Design the cover over the drives on a hanging robot's forearm. The datum is the elbow axis on the forearm's deck; the tool axis is at x = -275, z up.

- Deck outline: radius 52 mm about the elbow, 49 mm about the tool axis, joined by tangents.
- On the tool axis, a shaft with a 34 mm ring rises to z = 198.
- Two drives stand near x = -75, y = ±22; the taller is 40 mm square and reaches z = 103.
- A fixed 73 mm column rises from the elbow axis.
- Threads: M3 in pillar ends at (-116, ±12), z = 110, and one facing forward at x = -321, z = 6, in a round bracket on the tool axis, 92.4 mm across and 10 mm high, which the cover encloses.
- When the arm folds, a housing passes at z = 127 out to 125 mm from the elbow, and rises steeply beyond that. The upper arm passes at z = 215. With the arm stretched out, the housing over the cover is at z = 154 and ends 55 mm from the elbow.
- It must come off with the arm assembled.
- Dry hall, light knocks, 300 a year.

Two ceilings shape this cover: 127 mm near the elbow and 215 mm at the tool. It is 118.5 mm high over the drives, then ramps up to 201.5 mm over the shaft. Inside, the roof is at 199 mm, 1 mm above the shaft's highest point.

PC-ABS, moulded with 2.5 mm walls, gives this shape in one light piece. The sides have at least 1° of draft, the nose leans more, and the outer edges are rounded 4 mm.

The back is open round the column with 2 mm of clearance. A closed ring could only lift off over the column's top, whereas this one draws up and forward with the arm in place and stretched out.

Three screws hold it. Two sit in wells over the pillars, and one countersunk screw pulls in the nose. Their holes are sized for metal sleeves, so the screws clamp metal and not plastic.

The nose is too tight as drawn. At z = 10 its inside is 46.3 mm from the tool axis and the bracket reaches 46.2 mm, and a moulding this wide can vary by more than that 0.1 mm. From the rim up to z = 12, the wall round the bracket must be made 0.3 mm thinner on the inside. That leaves 2.2 mm of wall and 0.4 mm of clearance.

The model, in CadQuery:

```python
"""Forearm cover."""

import math
import cadquery as cq


def tan(angle):
    return math.tan(math.radians(angle))


def pairs(*points):
    """Points and their mirror images across the x axis."""
    return [(x, side * y) for x, y in points for side in (-1, 1)]


LINK = 275
WALL, WELL_D, WELL_FLOOR = 2.5, 7, 2.5  # mouldings
BUSH_HOLE = 4.4
NOSE_SLEEVE = (5, 8.4, 2.7)  # the countersunk one: its hole, its head, its length
COLUMN_D, COLUMN_GAP = 73, 2
FORE_R = (52, 49)
COVER_H, COVER_STEP, COVER_SKIRT, COVER_DRAFT, COVER_LEAN, COVER_EDGE = 201.5, 118.5, 22, 1, 8.6, 4
COVER_BACK, COVER_RAMP, COVER_BEND = (-22, -31), (-129, -243), 20
COVER_FACET, COVER_FLARE = -190, 11
COVER_PILLARS, COVER_PILLAR_H, COVER_NOSE_SCREW = pairs((-116, 12)), 110, 6


def front(y, z, x):
    """A workplane on an upright face that looks toward -x."""
    return cq.Workplane(cq.Plane(origin=(x, y, z), xDir=(0, -1, 0), normal=(-1, 0, 0)))


def link_outline(first, second, z, length=LINK):
    """Two circles, at the origin and at -length, and their tangents."""
    sine = (first - second) / length
    cosine = math.sqrt(1 - sine**2)
    (ax, ay), (bx, by) = (-first * sine, first * cosine), (-length - second * sine, second * cosine)
    return (
        cq.Workplane("XY", origin=(0, 0, z))
        .moveTo(ax, ay)
        .lineTo(bx, by)
        .threePointArc((-length - second, 0), (bx, -by))
        .lineTo(ax, -ay)
        .threePointArc((first, 0), (ax, ay))
        .close()
    )


def rounded(corners):
    """A prism across the cover, from the (x, z, radius) corners of its side view."""
    prism = (
        cq.Workplane("XZ", origin=(0, 2 * FORE_R[0], 0))
        .polyline([c[:2] for c in corners])
        .close()
        .extrude(4 * FORE_R[0])
    )
    for x, z, radius in corners:
        if radius:
            prism = prism.edges(cq.selectors.NearestToPointSelector((x, 0, z))).fillet(radius)
    return prism


def inset(line, distance):
    """An open line of (x, y, radius) corners, moved to its left."""
    ways = [(cq.Vector(*b[:2]) - cq.Vector(*a[:2])).normalized() for a, b in zip(line, line[1:])]
    moved = []
    for (x, y, radius), a, b in zip(line, [ways[0], *ways], [*ways, ways[-1]]):
        step = cq.Vector(-a.y - b.y, a.x + b.x) * (distance / (1 + a.dot(b)))
        moved.append((x + step.x, y + step.y, radius and radius - math.copysign(distance, a.cross(b).z)))
    return moved


def screw_wells(floor, length, grow=0):
    """Drafted pockets that widen from their floor along length; grow makes them the bosses round those pockets."""
    return (
        cq.Workplane("XY", origin=(0, 0, floor - grow))
        .pushPoints(COVER_PILLARS)
        .circle(WELL_D / 2 + grow)
        .extrude(length + grow, taper=-1)
    )


def cover_body(wall=0):
    """The forearm cover's outside, or with wall the room inside it."""
    radii, low, top = [r - wall for r in FORE_R], -1 if wall else 0, COVER_H + 5
    spread = (COVER_SKIRT - low) * (tan(COVER_LEAN) - tan(COVER_DRAFT))
    waist = FORE_R[0] + (FORE_R[0] - FORE_R[1]) * COVER_FACET / LINK - COVER_SKIRT * tan(COVER_DRAFT) - wall - 0.3

    # the facets that widen the leaning nose to the upright rear
    flare = cq.Workplane("XY", origin=(-LINK / 2, 0, low)).box(LINK, 4 * FORE_R[0], top, centered=(True, True, False))
    for side in (-1, 1):
        facet = cq.Plane(
            origin=(COVER_FACET, side * waist, COVER_SKIRT),
            xDir=(1, 0, 1),
            normal=(tan(COVER_FLARE), -side, -tan(COVER_FLARE)),
        )
        flare = flare.intersect(cq.Workplane(facet).rect(4 * LINK, 4 * LINK).extrude(2 * LINK))

    lean = (COVER_BACK[1] - COVER_BACK[0]) / COVER_STEP
    side = inset(
        [
            (COVER_BACK[0] - 5 * lean, -5, 0),
            (COVER_BACK[1], COVER_STEP, 0),
            (COVER_RAMP[0], COVER_STEP, COVER_BEND),
            (COVER_RAMP[1], COVER_H, COVER_BEND),
            (-LINK - 60, COVER_H, 0),
        ],
        wall,
    )
    body = (
        link_outline(radii[0] + spread, radii[1] + spread, low)
        .extrude(top, taper=COVER_LEAN)
        .union(flare)
        .intersect(link_outline(*radii, low).extrude(top, taper=COVER_DRAFT))
        .intersect(rounded([*side, (-LINK - 60, -5, 0)]))
    )

    roof = [f for f in body.faces().vals() if f.normalAt().z > 0.5]
    edges = body.edges().vals()
    rim = [e for e in edges if sum(any(e.isSame(o) for o in f.Edges()) for f in roof) == 1]
    back = [e for e in edges if e.Center().x > COVER_BACK[1] and e.BoundingBox().zlen > COVER_STEP / 2]
    return body.newObject(rim + back).fillet(COVER_EDGE - wall)


def cover_solid():
    """The cover's outside less its screw wells. Its back is open round the column, so that it draws forward from under the housing"""
    floor = COVER_PILLAR_H + WELL_FLOOR
    column = cq.Workplane("XY").circle(COLUMN_D / 2 + COLUMN_GAP).extrude(COVER_H, taper=-COVER_DRAFT / 2)
    holes = (
        cq.Workplane("XY", origin=(0, 0, COVER_PILLAR_H))
        .pushPoints(COVER_PILLARS)
        .circle(BUSH_HOLE / 2)
        .extrude(WELL_FLOOR)
    )
    return cover_body().cut(column).cut(screw_wells(floor, 10)).cut(holes)


def cover_room():
    return cover_body(WALL).cut(screw_wells(COVER_PILLAR_H + WELL_FLOOR, 10, WELL_FLOOR))


NOSE_SEAT = front(0, COVER_NOSE_SCREW, COVER_NOSE_SCREW * tan(COVER_DRAFT) - LINK - FORE_R[1])

cover = (
    cover_solid()
    .cut(cover_room())
    .copyWorkplane(NOSE_SEAT)
    .pushPoints([(0, 0)])
    .cskHole(NOSE_SLEEVE[0], NOSE_SLEEVE[1], 90, depth=2 * WALL)
    .cut(NOSE_SEAT.circle(NOSE_SLEEVE[1] / 2).extrude(1))
)

result = cover
```
